- Gives a servo's turning output a hard, fixed surface to run on at its lower end.
- Held by a glass-filled nylon spigot: Ø4.2, with small crush ribs to Ø4.28, rising 2.8 mm from a flat shoulder. Heights are from that shoulder.
- Surrounded by an oil-filled bronze bush, bore 7.20 mm, from 0.2 to 3.2 mm.
- The output's own shoulder hangs at 3.2 mm and may come down 0.2 mm. A push on the horn must end on this part, not on the spigot.
- Radial load up to 70 N at stall, from any side; swings of up to 90° each way, below 50 rpm.
- Radial play adds to the free play at the horn, so keep it near 0.02 mm.
- 100,000 a year, at low cost.

Nylon would wear under a bronze bush, so the spigot gets a steel sleeve. Pressing and sintering makes such a plain ring with almost no waste, and sizing the outside afterward gives the accuracy that the play needs. The outside is 7.18 mm, 0.02 under the bush's bore.

Pressure is modest. With 0.2 mm chamfers on both rings, 2.4 mm of length bears: 70 N / (7.2 x 2.4 mm) = 4.1 MPa.

The bore is 4.18 mm. It grips the spigot lightly and crushes the ribs by 0.05 mm a side, which holds the sleeve without squeezing the whole spigot. A length of 3.0 mm puts its end 0.2 mm above the spigot, so the output's shoulder lands on steel.

The ends have 0.2 mm chamfers for pressing on and for entering the bush. Each chamfer stops at a 0.15 mm flat land, because powder punches cannot have a feather edge. Both ends are alike, so it can go on either way round.

CAD program (build123d, mm):

```python
"""Bearing sleeve."""

from build123d import *

SPIGOT_D = 4.2
SLEEVE_D = 7.2
BUSH_L = 3.0
BUSH_PLAY = 0.02
SLEEVE_GRIP = 0.02
SLEEVE_BORE = SPIGOT_D - SLEEVE_GRIP
SINTER_CHAMFER, SINTER_LAND = 0.2, 0.15
bore = SLEEVE_BORE
outside = SLEEVE_D - BUSH_PLAY

with BuildPart() as part:
    with BuildSketch(Plane.XZ):
        with Locations(((bore + outside) / 4, BUSH_L / 2)):
            Rectangle((outside - bore) / 2, BUSH_L - 2 * SINTER_CHAMFER)
            for way in (-1, 1):
                with Locations(Pos(0, way * (BUSH_L - SINTER_CHAMFER) / 2)):
                    Trapezoid((outside - bore) / 2 - 2 * SINTER_LAND, SINTER_CHAMFER, 45, rotation=90 - 90 * way)
    revolve(axis=Axis.Z)

result = part.part
```
